The welded base of a wheeled walking trainer has a side rail and a cross member that meet at a right angle, and this part stiffens that corner. Both are 30 mm square steel tube with 2.5 mm walls, level with each other. Each carries a welding plate 30 mm high. From the inside corner where the plates' faces meet, the cross member's plate runs from 0 to 88 mm and the rail's from 61 to 149 mm. The worst load is a sideways knock of 250 N on the rail's front end, 576 mm ahead of the cross member's axis. The base is painted after welding and used indoors. We need 20 a year.

The load is small. If this part alone held the corner, its axis would pass about 72 mm from the joint of the two tubes, so it would carry 250 × 576 / 72 = 2.0 kN. On the 270 mm² of the base's own 30 × 30 × 2.5 tube that is 7 MPa. Strength doesn't choose the section. Using the same S355 stock does, and its faces then lie flush with both neighbours.

It stands at 30° to the rail and meets the cross member 72 mm from the corner, which makes its long side 144 mm. The two ends are mitred 30° and 60° off square. They land on 35 mm of one plate and 60 mm of the other, inside both, with room for the weld. Two saw cuts make the whole shape. A 4.5 mm hole in the underside lets hot air out while the ends are welded shut.

The part in CadQuery (millimetres):

```python
"""Brace. Z runs along the tube's axis from the cross member to the rail, X toward the inside corner, Y up; the long side starts at Z = 0."""

from math import radians, sin, tan
import cadquery as cq

TUBE, TUBE_R = 30, 3
TUBE_WALL = 2.5
BRACE_ANGLE, BRACE_RUN = 30, 72  # to the rail; along the cross member


def rounded_bar(size, radius, length):
    return cq.Workplane("XY").rect(size, size).extrude(length).edges("|Z").fillet(radius)


long_side, slope = BRACE_RUN / sin(radians(BRACE_ANGLE)), tan(radians(BRACE_ANGLE))

mitres = (
    cq.Workplane("XZ")
    .polyline([(-TUBE / 2, 0), (TUBE / 2, TUBE * slope), (TUBE / 2, long_side - TUBE / slope), (-TUBE / 2, long_side)])
    .close()
    .extrude(TUBE, both=True)
)
vent = cq.Workplane("XZ", origin=(0, -TUBE / 2, long_side / 2)).circle(4.5 / 2).extrude(-2 * TUBE_WALL)

brace = (
    rounded_bar(TUBE, TUBE_R, long_side)
    .cut(rounded_bar(TUBE - 2 * TUBE_WALL, TUBE_R - TUBE_WALL, long_side))
    .intersect(mitres)
    .cut(vent)  # vent for welding
)

result = brace
```
